- Six cables run down to a drive unit that turns 90 degrees each way. This piece holds their gland on the turning axis, over the motor's encoder.
- It stands on two hexagon posts, 10 across flats, with M6 threads in their tops, 58 mm to each side of the axis.
- Gland: M50 x 1.5, neck 14 mm long, head 58 across. Its lock nut is 7 thick and 60 across flats.
- A fixed plate's lower edge passes 18 mm above the posts' tops, 50 mm from the axis. Bridge and screw heads must turn under it.
- Load: only the cables' weight and twist.
- Dry, inside the body. 150 a year.

Height is the scarce thing here: bridge and screw heads share 18 mm with a fixed edge. A flat strip of 3 mm S235 with button-head screws takes 6.3 mm of it and leaves nearly 12.

The strip is 142 x 70 with round ends, so no corner swings out as the unit turns. The width follows from the lock nut, which measures 69 across its corners and just stays on the sheet. Beside the gland's 50.5 mm hole, 9.75 mm of sheet remains on each side, ample for cables. Plate and nut together use 10 of the neck's 14 mm.

The two screw holes are 6.6 mm, the usual clearance for M6, and 13 mm from the ends. All of it is one laser cut without a bend. Zinc keeps it from rusting.

CAD program (OpenSCAD, mm):

```openscad
// Cable bridge. Stands on two posts over the motor's encoder, and holds the turning gland on the steering axis.

$fn = 96;

PASS_6 = 6.6;  // ISO 273 medium

SKIN = 3;
BRIDGE_POSTS = [[58, 0], [-58, 0]];
GLAND_THREAD = 50;
ARCH_BRACKET = 70;

module holes(points, d) {
    for (p = points)
        translate(p) circle(d = d);
}

module slot(length, width) {
    hull()
        for (side = [-1, 1])
            translate([side * (length - width) / 2, 0]) circle(d = width);
}

module bridge() {
    linear_extrude(SKIN)
        difference() {
            slot(2 * BRIDGE_POSTS[0][0] + 26, ARCH_BRACKET);
            holes([[0, 0]], GLAND_THREAD + 0.5);
            holes(BRIDGE_POSTS, PASS_6);
        }
}

bridge();
```
